A 1 kW servo motor has a stator core in two nested parts, and this is one sheet of the inner part: twelve teeth at 30°, pointing outwards. All sizes are from the motor axis.

A ten-pole rotor of 41.2 mm diameter turns inside at up to 5,000 rpm, with about 1 T in the gap. A 42 mm ball bearing must pass through the bore at assembly. A wound bobbin slides onto each tooth from outside; its window is 6.2 mm wide and its inner face lies at 22.2 mm radius. An outer ring, warmed to 180 °C, then drops over the tips. Its notches are 6.1 mm wide with their floors at 34.5 mm radius, and it must hold the tips without play when cold.

The stack is 71.4 mm long. Bonding varnish takes 0.007 mm per sheet. Plan for 4,000,000 sheets a year.

Five pole pairs at 5,000 rpm give 417 Hz, so I use 0.35 mm electrical steel to limit eddy losses; 200 sheets make the stack. At four million a year it is stamped.

The bore is 42.2 mm, which lets the bearing through with 0.1 mm a side. Webs 0.5 mm thick join neighbouring teeth, so the die sets the bore's roundness, not a jig for twelve loose teeth. The webs cost some flux: each saturates near 2 T and carries about 1 T·mm, against roughly 8 T·mm in a tooth.

Teeth are 6 mm wide, parallel, so the bobbins slide on. They run at about 8.2 / 6 = 1.4 T. A small shoulder at 22.1 mm radius stops the bobbin.

The tips reach 34.52 mm, 0.02 mm tight in the ring. At 180 °C the ring's notch floor moves out 0.066 mm, so it drops on with about 0.045 mm to spare.

CAD program (CadQuery, mm):

```python
"""Star lamination."""

import math
import cadquery as cq

FRONT_BEARING = (20, 27, 42, 12)  # bore, inner ring, outside, width; it passes through the stator and guides the rotor in
TEETH = 12
TOOTH_ANGLES = [360 * (k + 0.5) / TEETH for k in range(TEETH)]
SHEET_T = 0.35
STATOR_BORE = FRONT_BEARING[2] + 0.2
BRIDGE, BRIDGE_W = 0.5, 1.6  # the saturated webs between the tooth shoes
TOOTH_W = 6
TOOTH_ROOT = 22.1
TOOTH_END = 34.5
TOOTH_GRIP = 0.02


def polar(radius, angle):
    return radius * math.cos(math.radians(angle)), radius * math.sin(math.radians(angle))


def turned_by(point, angle):
    c, s = polar(1, angle)
    return (point[0] * c - point[1] * s, point[0] * s + point[1] * c, *point[2:])


def corner(before, point, after):
    """Where the outline enters and leaves a corner (x, y, radius)."""
    here = cq.Vector(*point[:2])
    back = (cq.Vector(*before[:2]) - here).normalized()
    ahead = (cq.Vector(*after[:2]) - here).normalized()
    reach = point[2] / math.tan(math.acos(back.dot(ahead)) / 2)
    return here + back * reach, here + ahead * reach


def outline(points):
    """A closed wire through corners (x, y, radius)."""
    ends = [corner(points[k - 1], p, points[(k + 1) % len(points)]) for k, p in enumerate(points)]
    start = ends[-1][1]
    sketch = cq.Workplane("XY").moveTo(start.x, start.y)
    for enter, leave in ends:
        sketch = sketch.lineTo(enter.x, enter.y).tangentArcPoint((leave.x, leave.y), relative=False)
    return sketch.close()


def round_the_teeth(half):
    """One side of a tooth (which lies along +x), mirrored and repeated round the stator."""
    tooth = [(x, -y, r) for x, y, r in half[::-1]] + half
    return [turned_by(p, a) for a in TOOTH_ANGLES for p in tooth]


HALF_PITCH = 180 / TEETH
STAR_OUTLINE = round_the_teeth([
    (TOOTH_END + TOOTH_GRIP, TOOTH_W / 2, 0.5), (TOOTH_ROOT, TOOTH_W / 2, 0.2), (TOOTH_ROOT, TOOTH_W / 2 + 0.7, 0.3),
    turned_by((STATOR_BORE / 2 + BRIDGE, -BRIDGE_W / 2, 0.3), HALF_PITCH),
])

result = outline(STAR_OUTLINE).moveTo(0, 0).circle(STATOR_BORE / 2).extrude(SHEET_T)
```
